A 100 W servo motor drives a toothed belt in a robot's forearm, and this part mounts the motor and lets the belt be tightened. The motor, with a 40 mm square frame, a 30 mm pilot 3 mm high and clearance holes for M4 on a 46 mm circle at 45°, lies in a window of the aluminium cheek, 63 mm high, with its flange level with the cheek's face. From the motor's axis at 110 mm belt centre distance, M4 threads through the 10 mm cheek lie at ±11 mm along the belt and ±37 mm across it; the window reaches 23 mm toward the driven pulley, and the pocket round it is 90 mm high. The belt pulls with some tens of newtons, behind a closed cover; 400 a year.

The motor is smaller than its window, so a plate has to bridge it: 86 mm high, resting on the cheek above and below and 2 mm clear of the pocket's walls. At 42 mm wide it is just wider than the motor.

Tightening needs a few millimetres along the belt. The four holes at ±11 and ±37 mm are therefore slots, 4.5 mm wide with 3 mm of travel: 1.5 mm each way from the nominal centre distance.

Laser-cut S235 gives outline, slots and pilot hole in one cut. The pilot hole is 30.3 mm, a loose fit, since the belt drive is set by hand anyway. At 5 mm the plate takes M4 threads seven turns deep, so the motor is screwed on from behind, on the bench, and none of its screws stands up near the belt. Against so small a pull the thickness is ample. It is tumbled and zinc-plated.

The model, in OpenSCAD:

```openscad
// Flange motor plate.

$fn = 96;

CLEARANCE = 4.5;  // for an M4 screw

// AC servo motor, 100 W, 0.32 N m
pilot = 30;
circle_d = 46;
screw = 4;

PLATE_THICK = 5;
PLATE_HEIGHT = 86;
PLATE_SLOT = 3;
width = 42;
corner = 3;
points = [[11, 37], [-11, 37], [-11, -37], [11, -37]];

eps = 0.01;

module slot(separation, height) {
    hull()
        for (x = [-separation / 2, separation / 2])
            translate([x, 0]) circle(d = height);
}

module plate_outline() {
    difference() {
        offset(r = corner)
            square([width - 2 * corner, PLATE_HEIGHT - 2 * corner], center = true);
        circle(r = pilot / 2 + 0.15);
        for (p = points)  // slots, to tension the belt
            translate(p) slot(PLATE_SLOT, CLEARANCE);
    }
}

module plate_taps() {
    for (a = [45 : 90 : 315])
        rotate([0, 0, a])
            translate([circle_d / 2, 0, -eps])
                cylinder(d = screw, h = PLATE_THICK + 2 * eps);
}

difference() {
    linear_extrude(PLATE_THICK) plate_outline();
    plate_taps();
}
```
